To zero a robot's base axis, a gauge in the rotating column drops its stylus into a notch on the fixed base. We need the piece with that notch.

It fastens to a vertical cast face on the base, with two M5 threads 32 mm apart on a level line. That line is the datum. The cable opening's upper edge lies 7.5 mm below it and must stay free. The column's underside sweeps past 90.5 mm above it.

The stylus travels at 403.5 mm from the turning axis, 2.5 mm in front of the face, and needs a 90° vee, 2 mm deep, midway between the threads. The zero must survive removal and refitting, at an arm reach of 2.7 m. 1,000 a year.

A notch shifted by 0.1 mm at 403.5 mm radius moves the arm's end by 0.7 mm at 2.7 m. Screws in clearance holes can't promise that, so two 4 mm dowels, 50 mm apart, place the post. Their holes are reamed through post and base together, and the two stay a pair.

The post is a flat 5 mm plate, laser-cut with its notch. That thickness puts the notch's middle at 2.5 mm, under the stylus. It stands 86.5 mm above the screws, which leaves 4 mm to the column. Its foot ends 7 mm below them, just above the cable opening. From 66 mm at the foot it narrows to 24 mm at the top, so it is stiffest where it is held. The stylus presses lightly, and S235 is enough. It is painted, but the notch and the dowel holes are masked, and the bare notch is greased: 0.1 mm of paint worn off one flank would shift the zero by 0.07 mm, or 0.5 mm at the arm's end.

The model, in FreeCAD:

```python
"""Gauge post. The gauge in the column's rim passes over its notch.
Drawn lying flat: y is up, z points away from the base's face, and the origin lies on that face, midway between the threads."""

import FreeCAD as App
import Part
from FreeCAD import Vector

CLEAR = {3: 3.4, 4: 4.5, 5: 5.5, 6: 6.6, 8: 9, 10: 11, 12: 13.5, 16: 17.5, 24: 25}
PLATE_DOWEL = (4, 12)
GUARD_HIGH = (392, 311)
PORT_Z = 147
PORT_H = 170
NOTCH_DEPTH = 2
GAUGE_T, GAUGE_SPOTS, GAUGE_PINS = 5, [(-16, 0), (16, 0)], [(-25, 0), (25, 0)]  # notched plates, their screws and their dowels

POST_SEAT_Z = PORT_Z + PORT_H / 2 - 7.5

top = GUARD_HIGH[1] - POST_SEAT_Z
half = [(33, -7), (12, top), (NOTCH_DEPTH, top)]
points = [Vector(x, y, 0) for x, y in [*half, (0, top - NOTCH_DEPTH), *[(-x, y) for x, y in half[::-1]]]]
post = Part.Face(Part.makePolygon(points + points[:1])).extrude(Vector(0, 0, GAUGE_T))

# corners at the foot and at the top
for (x, y), radius in zip(half, (4, 3)):
    corners = [e for e in post.Edges
               if abs(abs(e.CenterOfMass.x) - x) < 1e-4 and abs(e.CenterOfMass.y - y) < 1e-4]
    post = post.makeFillet(radius, corners)

holes = [Part.makeCylinder(CLEAR[5] / 2, GAUGE_T, Vector(x, y, 0)) for x, y in GAUGE_SPOTS]
holes += [Part.makeCylinder(PLATE_DOWEL[0] / 2, GAUGE_T, Vector(x, y, 0)) for x, y in GAUGE_PINS]  # dowels H7
post = post.cut(holes)

result = post
Part.show(result)
```
